A small toy motor drives its gear train through this first pinion. The motor's knurled steel shaft is 1 mm in diameter and ends 5.4 mm from the motor's front face, the datum for all heights. The mating wheel has 32 teeth of module 0.3, 20 degree pressure angle and a profile shift of -0.3; it lies 6.3 mm away, between 4.3 and 5.5 mm. The first stage must reduce by 3.2. During assembly a second wheel, 9.7 mm across and on the same far axis, is lowered past the pinion to rest below 2.3 mm. Stall torque is 0.8 N·mm and free speed 16,500 rpm, in grease. The train is built 40,000 times a year.

A reduction of 3.2 from 32 teeth sets 10 teeth. So few would have thin roots, so the profile is shifted by +0.3, which also matches the wheel and keeps the centre distance at 6.3 mm.

The second wheel passes 1.44 mm from the motor's axis, inside the pinion's tip radius of 1.89 mm. It gets by through a tooth gap, whose root lies at 1.22 mm.

The pinion is 2 mm long and ends flush with the shaft. About 1.1 mm of that meshes; the rest adds grip. Its bore is 0.97 mm, a press fit of 0.03 mm on the knurl, and 0.73 mm of plastic remains under the teeth.

At stall the tooth force is 0.8 / 1.5 = 0.53 N, so acetal is ample and runs quietly in grease. Injection moulding forms teeth and bore together, with no cutting.

The part in FreeCAD (millimetres):

```python
"""Motor pinion. z = 0 is its foot, 3.4 mm from the motor's front face; z runs toward the shaft's end, and the mating wheel lies toward -y."""

import FreeCAD as App
import Part
from FreeCAD import Vector
from math import acos, cos, pi, radians, sin, tan

PRESSURE_ANGLE, SHIFT, ADDENDUM, DEDENDUM, BACKLASH = 20, 0.3, 1, 1.25, 0.06
STAGES = [(0.3, 10, 32), (0.3, 11, 31), (0.3, 11, 31), (0.3, 11, 31), (0.4, 10, 27)]  # module, pinion, wheel; 193:1
MOTOR_SHAFT_D = 1
PINION_L, PINION_PRESS = 2, 0.03


def toothed(stage, wheel, facing):
    """Involute outline of a stage's wheel or pinion. Toward its mate (degrees) a pinion shows a tooth and a wheel a gap.
    The first stage stands the other way: the second wheel on the far axis drops in through the gap of the motor's pinion."""
    module, teeth, shift = STAGES[stage][0], STAGES[stage][2 if wheel else 1], -SHIFT if wheel else SHIFT
    pressure, pitch_r, step = radians(PRESSURE_ANGLE), module * teeth / 2, 2 * pi / teeth
    base, tip, root = pitch_r * cos(pressure), pitch_r + module * (ADDENDUM + shift), pitch_r - module * (DEDENDUM - shift)
    start, gap = max(base, root), wheel if stage else not wheel

    def point(r, middle, side):
        roll = acos(min(base / r, 1))
        half = (pi / 2 + 2 * shift * tan(pressure) - BACKLASH / 2 / module) / teeth + tan(pressure) - pressure - tan(roll) + roll
        return Vector(r * cos(middle + side * half), r * sin(middle + side * half), 0)

    edges = []
    for k in range(teeth):
        middle = radians(facing) + (k + gap / 2) * step
        if root < start:
            edges.append(Part.makeLine(point(root, middle, -1), point(start, middle, -1)))
        edges.append(Part.Arc(*[point(r, middle, -1) for r in (start, (start + tip) / 2, tip)]).toShape())
        edges.append(Part.makeLine(point(tip, middle, -1), point(tip, middle, 1)))
        edges.append(Part.Arc(*[point(r, middle, 1) for r in (tip, (start + tip) / 2, start)]).toShape())
        if root < start:
            edges.append(Part.makeLine(point(start, middle, 1), point(root, middle, 1)))
        edges.append(Part.makeLine(point(root, middle, 1), point(root, middle + step, -1)))
    return Part.Face(Part.Wire(edges))


part = toothed(0, False, -90).extrude(Vector(0, 0, PINION_L))
part = part.cut(Part.makeCylinder((MOTOR_SHAFT_D - PINION_PRESS) / 2, PINION_L))

result = part
Part.show(result)
```
